Job: close a valve bore of a 241 bar water pump, and open it again on site with a common spanner.

Depths below the head's flat outer face, in mm:
- Thread M22 × 1 down to 12; then a lead-in at 13.5 to a smooth Ø20 bore.
- The valve's plastic cage ends at 20 and must be stopped there.
- Sealing parts: O-ring 16.5 × 2, and a split backup ring 16.8 × 20 × 1.2 against extrusion.
- The next plug is 35 away, centre to centre.

The head is brass; fresh water reaches 60 °C, and the pressure pulses at every stroke. Each pump has six, so 48,000 are needed a year.

The water pushes with 24.1 × 314 = 7.6 kN, and the plug must not lift at each pulse. Tightened to 80 N m, an M22 thread gives about 18 kN, so the flange stays seated.

It is turned from brass C360 with a milled hexagon, then given 5 µm of nickel. The hexagon is 24 mm across flats. The 32 mm flange leaves 3 mm to the next plug.

The seal sits below the thread, in the smooth bore, so the thread stays dry. One groove, 3.9 mm wide, takes the O-ring with a 20% squeeze and, on its outer side, the backup ring, which covers the gap the pressure would push the rubber into. The nose ends 20 mm down, level with the cage; there is no nominal clamp on it.

A relief under the flange lets the thread run out, so the flange seats flat. The hexagon has a recess in its top.

The model, in CadQuery:

```python
"""Valve plug."""

from math import cos, radians, tan
import cadquery as cq

GLAND = 1.6
M22_FINE = (22, 1, 21)
VALVE_D = 20
PLUG_NOSE = 20
PLUG_THREAD = 10.5
PLUG_RELIEF = (20.5, 1.5)
PLUG_GROOVE = (-18.6, -14.7)
PLUG_FLANGE, PLUG_AF, PLUG_TOP, PLUG_RECESS = (32, 5), 24, 13, (11, 17, 6)


def turned(profile):
    """A (radius, height) profile revolved about the Z axis."""
    return cq.Workplane("XZ").polyline(profile).close().revolve(360, (0, 0, 0), (0, 1, 0))


def hexagon(af, z0, z1):
    """A hexagon whose corners are chamfered at the top."""
    r = af / 2 / cos(radians(30))
    drop = (r + 0.1 - af / 2) * tan(radians(30))
    envelope = turned([(0, z0), (r + 0.1, z0), (r + 0.1, z1 - drop), (af / 2 - 0.1, z1), (0, z1)])
    return cq.Workplane("XY", origin=(0, 0, z0)).polygon(6, 2 * r).extrude(z1 - z0).intersect(envelope)


def grooved(radius, root, start, width):
    """Four corners of a groove in a rising profile."""
    return [(radius, start), (root, start), (root, start + width), (radius, start + width)]


nose, thread = VALVE_D / 2 - 0.05, M22_FINE[0] / 2
(flange_d, flange_t), (recess_d, mouth_d, depth) = PLUG_FLANGE, PLUG_RECESS

body = turned([
    (0, -PLUG_NOSE),
    (nose - 0.4, -PLUG_NOSE),
    (nose, 0.7 - PLUG_NOSE),
    *grooved(nose, VALVE_D / 2 - GLAND, PLUG_GROOVE[0], PLUG_GROOVE[1] - PLUG_GROOVE[0]),
    (nose, -PLUG_THREAD),
    (thread, thread - nose - PLUG_THREAD),
    *grooved(thread, PLUG_RELIEF[0] / 2, -PLUG_RELIEF[1], PLUG_RELIEF[1])[:3],
    (flange_d / 2, 0),
    (flange_d / 2, flange_t - 0.6),
    (flange_d / 2 - 0.6, flange_t),
    (0, flange_t),
])
recess = turned([
    (0, PLUG_TOP),
    (mouth_d / 2, PLUG_TOP),
    (recess_d / 2, PLUG_TOP - (mouth_d - recess_d) / 2),
    (recess_d / 2, PLUG_TOP - depth),
    (0, PLUG_TOP - depth - recess_d / 2 * tan(radians(20))),
])
plug = body.union(hexagon(PLUG_AF, flange_t, PLUG_TOP)).cut(recess)

result = plug
```
